Mast bearings on a lifting carriage sit on round stubs, and a round stub can turn. This part pulls one stub into its bore and keeps it from turning.

- Carriage plate: 19.05 mm thick with a 45 mm through bore.
- Stub: 18 mm long in the bore, with a shoulder on the far side. Its near end has two M8 threads, one above the other, 26 mm apart about the centre.
- The carriage plate has one more M8 thread, level with the bore and 48 mm behind its centre.
- A small side roller in the stub must run upright. Its setting screw, in the middle of the stub's near end, sets its gap to the mast channel and is turned with a 5 mm hexagon key after assembly.
- The bore takes the bearing's 13.7 kN; this part holds the stub in and in line.
- 800 a year, removable for service.

The stub ends 1.05 mm short of the carriage plate's face. A flat plate laid over the bore therefore rests on the carriage, and two M8 screws through it pull the stub's shoulder tight against the far side.

The same plate sets the angle. Its third screw goes into the carriage 48 mm from the centre, well outside the 22.5 mm radius of the stub, so the 0.5 mm of clearance round it lets the plate turn only 0.6 degrees. The same clearance at the stub's own screws, 13 mm from the centre, adds 2.2 degrees, so the stub can turn nearly 3 degrees either way until the screws are tight. The side roller is therefore held upright, against a square, while the screws are tightened.

It is laser-cut from 6.35 mm S235, tumbled and zinc plated. The main part is 62 mm high, which laps the bore by 8.5 mm above and below, and it tapers to a rounded tail round the third screw. All three screw holes are 9 mm. A 6.6 mm hole in the middle lets the key through, so the side roller's gap can be set with everything tight.

The part in FreeCAD (millimetres):

```python
"""Stub plate. Draws a mast bearing's stub home, and clocks it so that its side roller runs upright."""

import math

import FreeCAD as App
import Part
from FreeCAD import Vector

SIDES = (-1, 1)  # below and above the bore's centre
T6 = 6.35
CLEAR = {3: 3.4, 4: 4.5, 5: 5.5, 6: 6.6, 8: 9, 10: 11, 12: 13.5, 16: 17.5}
STUB_PITCH = 26
STUB_TAIL = 48


def shape(*points):
    """A closed outline, its corners rounded by each point's third number."""
    arcs = []
    for i, (x, y, radius) in enumerate(points):
        corner = Vector(x, y, 0)
        before = Vector(*points[i - 1][:2], 0) - corner
        after = Vector(*points[(i + 1) % len(points)][:2], 0) - corner
        before.normalize()
        after.normalize()
        inward = before + after
        inward.normalize()
        half = before.getAngle(after) / 2
        setback = radius / math.tan(half)
        arcs.append(Part.Arc(
            corner + before * setback,
            corner + inward * (radius / math.sin(half) - radius),
            corner + after * setback,
        ))
    edges = []
    for i, arc in enumerate(arcs):
        following = arcs[(i + 1) % len(arcs)]
        edges.append(arc.toShape())
        edges.append(Part.LineSegment(arc.EndPoint, following.StartPoint).toShape())
    return Part.Face(Part.Wire(edges))


def both_sides(*half, axis=1):
    """The points of one half, then their mirror image."""
    return [*half, *[tuple(-v if k == axis else v for k, v in enumerate(p)) for p in half[::-1]]]


def holes(d, *points):
    """Round holes through the plate; a hole of a thread's own diameter is tapped."""
    return [Part.makeCylinder(d / 2, T6 + 2, Vector(x, y, -1)) for x, y in points]


STUB_TAPS = [(0, s * STUB_PITCH / 2) for s in SIDES]

outline = shape(*both_sides((31, 31, 16), (-24, 31, 12), (-STUB_TAIL - 14, 14, 10)))
plate = outline.extrude(Vector(0, 0, T6))
plate = plate.cut(holes(CLEAR[8], *STUB_TAPS, (-STUB_TAIL, 0)))
plate = plate.cut(holes(6.6, (0, 0)))  # for the key that sets the side roller

result = plate
Part.show(result)
```
